- Two battery leads leave a drone's electronics bay. This part is the upper half of a clamp that takes any tug on them, so that the lugs inside don't.
- Datum: midway between the leads, on their axes; x along the leads, y across, z up.
- Leads: 7 mm outside, soft insulation, at y = ±12.
- Above: the underside of a 2 mm plate at z = 24, with 3.4 mm holes at y = ±21 for M3 screws from above.
- Below: a matching lower half, which meets this one at z = 0 and holds the screws' threads.
- Room along the leads: 7 mm toward the bay's wall, 9 mm the other way.
- Outdoors, sheltered from direct rain; 120 needed a year.

The leads run 24 mm under the plate that must hold them, so this half is both jaw and spacer: a block 24 mm high that hangs from the plate. One screw outside each lead pulls plate, block and lower half together.

With 120 a year and no great load, I print it in PA12 powder. Nylon is also kind to the insulation and doesn't conduct.

Each lead lies in a half-round groove of 6.5 mm diameter. That is 0.5 mm less than the lead, so the clamp grips before its faces meet. The block is 10 mm along the leads, which fits the room on both sides, and 52 mm across. That leaves 4 mm between groove and screw hole, and 3.3 mm outside the hole. The corners are rounded to 2 mm. The 3.4 mm holes pass right through, as the thread is in the other half.

CAD program (build123d, mm):

```python
"""Lead clamp."""

from functools import cache
from build123d import *

ARM_Z = 392  # arm axes above the floor
CLEAR = {3: 3.4, 4: 4.5, 5: 5.5}
SOCKET_H = 42
BAY_Z0, BAY_Z1 = ARM_Z - SOCKET_H / 2, ARM_Z + SOCKET_H / 2
WALL_HOLE_Z = 18
MAIN_PADS = [(-53, 12), (-53, -12)]
MAIN_LEAD = 7
LEAD_SQUEEZE = 0.5
LEAD_CLAMP = (10, 52)
LEAD_SCREW_Y = 21
GLAND_LEVEL = BAY_Z0 + WALL_HOLE_Z
UP = (Align.CENTER, Align.CENTER, Align.MIN)
CUT = Mode.SUBTRACT
X = Vector(1, 0, 0)
Z = Vector(0, 0, 1)


def at(point, way=Z):
    """A place whose z axis points along way."""
    return Plane(tuple(point), z_dir=tuple(way)).location


def rods(points, way, d, length, mode=Mode.ADD):
    with Locations(*[at(p, way) for p in points]):
        Cylinder(d / 2, length, align=UP, mode=mode)


def holes(points, way, d, depth):
    rods(points, way, d, depth, CUT)


def lead_clamp_half(height, screw_hole):
    """Its face at z = 0 has a groove for each battery lead, a little tight."""
    with BuildPart() as part:
        with BuildSketch():
            RectangleRounded(*LEAD_CLAMP, 2)
            with GridLocations(1, 2 * LEAD_SCREW_Y, 1, 2):
                Circle(screw_hole / 2, mode=CUT)
        extrude(amount=height)
        holes([(-LEAD_CLAMP[0] / 2, y, 0) for _, y in MAIN_PADS], X, MAIN_LEAD - LEAD_SQUEEZE, LEAD_CLAMP[0])
    return part.part


@cache
def make_lead_clamp():
    return lead_clamp_half(BAY_Z1 - GLAND_LEVEL, CLEAR[3])


result = make_lead_clamp()
```
